Vacuum and gas pipes on a tube furnace end in standard quick-release joints, and this part is the joint half that is welded to a pipe. The pipe is 304 stainless, 28 mm outside and 24 mm inside. The joint is ISO 2861 KF25: a 40 mm rim, 3 mm thick at its edge with a 15° rear taper, and a 26.2 mm recess 2.5 mm deep for the centring ring. With the clamp shut, its jaws reach 6 mm behind the sealing face. The line is pumped to 0.013 mbar, sees up to 0.14 bar over atmosphere, and may not shed rust or trap dirt; 160 are used a year.

The standard fixes the rim, so what remains is how to join it to the pipe without spoiling the seal. I carry the pipe's own section, 28 by 24 mm, on as a neck, which gives a butt weld between equal walls and a smooth bore with no crevice.

The piece is 20 mm long from the sealing face. The clamp takes the first 6 mm, and the other 14 mm keep the weld bead out of its way and the heat of welding off the face.

It is 304, like the pipe, so the two weld without filler trouble and can be passivated together. Turning from bar suits a fully round part, and the face and the centring recess can be cut concentric. The flat left for the O-ring runs from 26.2 to 40 mm in diameter.

CAD program (FreeCAD, mm):

```python
"""Port flange."""

import math

import FreeCAD as App
import Part
from FreeCAD import Vector

KF25 = (40, 26.2)
KF_RIM = 3
KF_RECESS = 2.5
KF_TAPER = 15
PIPE_D, PIPE_BORE, STUB_L = 28, 24, 20


def profile(*points):
    """A half section of (radius, height) points, to be revolved about z."""
    corners = [Vector(r, 0, z) for r, z in points]
    return Part.Face(Part.makePolygon(corners + corners[:1]))


size = KF25
tube = PIPE_D
bore = PIPE_BORE
length = STUB_L

rim, recess = size[0] / 2, size[1] / 2
back = KF_RIM + (rim - tube / 2) * math.tan(math.radians(KF_TAPER))
section = profile((bore / 2, KF_RECESS), (recess, KF_RECESS), (recess, 0), (rim, 0), (rim, KF_RIM), (tube / 2, back),
                  (tube / 2, length), (bore / 2, length))
stub = section.revolve(Vector(0, 0, 0), Vector(0, 0, 1), 360)

result = stub
Part.show(result)
```
